- Closes the back of a laboratory instrument and carries its connections. Datum: drum axis x 0, base top z 0.
- Base: M4 screws from below at x 75, 215, 300 and 420, 12.5 mm inside the panel.
- Covers: M4 at (205, 374), (62, 272), (279.6, 373.2) and (442, 272).
- Fan, 80 mm, inside at (135, 317): holes on 71.5 square. Filter, 120 mm, outside it: M4 on 105 square, changed from outside.
- Mains inlet at (355, 57): 28 x 58, M3 40 apart. Serial socket at (355, 137): screws 25 apart. M4 earth stud at (305, 42).
- Warm air from the electrics leaves round (345, 252).
- Room between covers: x 45 to 459, z to 391, upper right corner cut off from (459, 319) to (393, 388) and rounded 19 at both ends. From x 240 the top falls 3 mm toward that cut. Below z 228 a drum's end leaves a gap at x 45.5 to close.
- Visible, wiped with disinfectant. 300 a year.

A panel full of openings, 300 times a year, is laser work. DC01 steel, 1.52 mm thick, bends well, gives the earth stud a sound seat and takes a powder coat that stands wiping. The stud's seat stays bare for contact.

The outline follows the covers with 1 to 2 mm to spare. A 22 mm foot turns inward and holds clinch nuts for the screws from below. At the left, a narrow wing bends in at x 46 and closes the gap beside the drum.

Nine slots, 5 mm wide, cover the fan's blades and leave 3 mm bars. The filter's nuts are clinched in, so its four screws work from outside without touching the fan's. Twenty slots of 50 x 4 mm let the warm air out.

The panel is too large to tumble, so a brush deburring machine breaks the edges of its outline and of every opening on the flat blank, before bending and coating. On a sharp edge the coat would run thin and soon rust under the disinfectant. The holes for the ten clinch nuts and the earth stud are cut 1 mm small and drilled to size after the brush, still on the flat blank: a clinched part grips firmly only in a sharp-edged hole. Filter, inlet, base and the stud's own head cover these edges.

The part in CadQuery (millimetres):

```python
"""Rear panel, built with x 0 on the drum's axis, y 0 on its inner face and z 0 on the base's top. The constants count y from the drum's axis and z from the bench, 28 below the base's top."""

from math import radians, tan
import cadquery as cq

CLEAR = {3: 3.4, 4: 4.5, 5: 5.5, 6: 6.6}  # clearance holes by thread
CLINCH_HOLE = {3: 4.2, 4: 5.4}


def grid(du, dv, nu=2, nv=2):
    return [((i - (nu - 1) / 2) * du, (j - (nv - 1) / 2) * dv) for i in range(nu) for j in range(nv)]


def around(centre, points):
    return [(centre[0] + u, centre[1] + v) for u, v in points]


SKIN = 3  # wall of the covers
COVER_Z = 256
TOP_Z = 422
COWL_X = 42
TOWER_X = 240
SIDE_X = 462
CHAMFER_X, CHAMFER_Z, CHAMFER_R = 394, 348, 22
DRAFT = 1.2  # front and top fall away toward the side
BLOCK_HOLE = 17
BASE_Z = 28
SHEET, PANEL_FOOT = 1.52, 22
PANEL_Y, PANEL_X, PANEL_SCREW_X = 259, 46, (75, 215, 300, 420)  # rear panel, by its inner face
FAN_AT = (135, 345)
FAN_SCREWS = grid(71.5, 71.5)
FILTER_SCREWS = grid(105, 105)
INLET_AT, INLET, INLET_SCREWS = (355, 85), (28, 58, 45), grid(40, 0, 2, 1)  # IEC 60320 C14
SERIAL_AT, SERIAL_SCREWS = (355, 165), grid(25, 0, 2, 1)  # D-sub 9
EARTH_AT = (305, 70)
REAR_VENT, REAR_VENTS = (50, 4), around((345, 280), grid(60, 10, 2, 10))
TOWER_TOP = cq.Location((TOWER_X, 0, TOP_Z), (0, DRAFT, 0))

INSET = SKIN + BLOCK_HOLE
tower_block = (TOWER_TOP * cq.Location((40, PANEL_Y, -INSET))).toTuple()[0]
COWL_REAR_BLOCKS = [(205, TOP_Z - INSET), (COWL_X + INSET, 300)]  # x and z of the blocks' screws
TOWER_REAR_BLOCKS = [(tower_block[0], tower_block[2]), (SIDE_X - INSET, 300)]
REAR_BLOCKS = [*COWL_REAR_BLOCKS, *TOWER_REAR_BLOCKS]
FOOT_HOLE = 14  # from a panel's face to the screws in its foot
PANEL_SCREWS = [(x, PANEL_Y + SHEET - FOOT_HOLE) for x in PANEL_SCREW_X]


def up(points):
    return around((0, -BASE_Z), points)


def window(at, width, height, r):
    """A cutter for a rectangular opening with rounded corners."""
    return cq.Workplane("XZ").center(*at).rect(width, height).extrude(-SHEET).edges("|Y").fillet(r)


gap = SKIN + 1.5
right, top, shoulder = SIDE_X - gap, TOP_Z - gap - BASE_Z, CHAMFER_Z - BASE_Z - 2
fall = (CHAMFER_X - TOWER_X) * tan(radians(DRAFT))
left, wing = PANEL_X + 6, (8, COVER_Z - BASE_Z - 4)

outline = [(left, 8), (right, 8), (right, shoulder), (CHAMFER_X - 2, top - fall), (TOWER_X, top), (PANEL_X, top), (PANEL_X, wing[1] + 3), (left, wing[1] + 3)]
panel = cq.Workplane("XZ").polyline(outline).close().extrude(-SHEET)
panel = panel.edges("|Y and ((<X and >Z) or (>X and <Z))").fillet(2)
panel = (
    panel.edges("|Y")
    .edges(cq.selectors.BoxSelector((CHAMFER_X - 5, -1, shoulder - 5), (right + 1, SHEET + 1, top)))
    .fillet(CHAMFER_R)
)
panel = (
    panel.edges("|Y")
    .edges(cq.selectors.BoxSelector((PANEL_X - 1, -1, wing[1] + 2), (left + 1, SHEET + 1, wing[1] + 4)))
    .fillet(1)
)

foot = (
    cq.Workplane("YZ", origin=(left + 12, 0, 0))
    .moveTo(SHEET - PANEL_FOOT, 0)
    .lineTo(-SHEET, 0)
    .tangentArcPoint((SHEET, 2 * SHEET), relative=False)
    .lineTo(SHEET, 8)
    .lineTo(0, 8)
    .lineTo(0, 2 * SHEET)
    .tangentArcPoint((-SHEET, SHEET), relative=False)
    .lineTo(SHEET - PANEL_FOOT, SHEET)
    .close()
    .extrude(right - 6 - (left + 12))
)

# closes the gap to the drum
flange = (
    cq.Workplane("XY", origin=(0, 0, wing[0]))
    .moveTo(left, SHEET)
    .lineTo(PANEL_X + 2 * SHEET, SHEET)
    .tangentArcPoint((PANEL_X, -SHEET), relative=False)
    .lineTo(PANEL_X, -14)
    .lineTo(PANEL_X + SHEET, -14)
    .lineTo(PANEL_X + SHEET, -SHEET)
    .tangentArcPoint((PANEL_X + 2 * SHEET, 0), relative=False)
    .lineTo(left, 0)
    .close()
    .extrude(wing[1] - wing[0])
)
panel = panel.union(foot).union(flange)

for points, d in [
    (REAR_BLOCKS + around(FAN_AT, FAN_SCREWS), CLEAR[4]),
    (around(INLET_AT, INLET_SCREWS), CLINCH_HOLE[3]),
    (around(SERIAL_AT, SERIAL_SCREWS), CLEAR[3]),
    ([EARTH_AT], 4),
    (around(FAN_AT, FILTER_SCREWS), CLINCH_HOLE[4]),
]:
    panel = panel.cut(cq.Workplane("XZ").pushPoints(up(points)).circle(d / 2).extrude(-SHEET))

panel = panel.cut(window(up([INLET_AT])[0], INLET[0] + 0.4, INLET[1] + 0.4, 1))
panel = panel.cut(window(up([SERIAL_AT])[0], 18, 11, 2))
panel = panel.cut(cq.Workplane("XZ").pushPoints(up(REAR_VENTS)).slot2D(*REAR_VENT).extrude(-SHEET))

# Slots over the fan's blades
for _, v in grid(0, 8, 1, 9):
    slot = cq.Workplane("XZ").pushPoints(up(around(FAN_AT, [(0, v)]))).slot2D(2 * (37**2 - v**2) ** 0.5, 5)
    panel = panel.cut(slot.extrude(-SHEET))

panel = panel.cut(
    cq.Workplane("XY").pushPoints(around((0, -PANEL_Y), PANEL_SCREWS)).circle(CLINCH_HOLE[4] / 2).extrude(SHEET)
)

result = panel
```
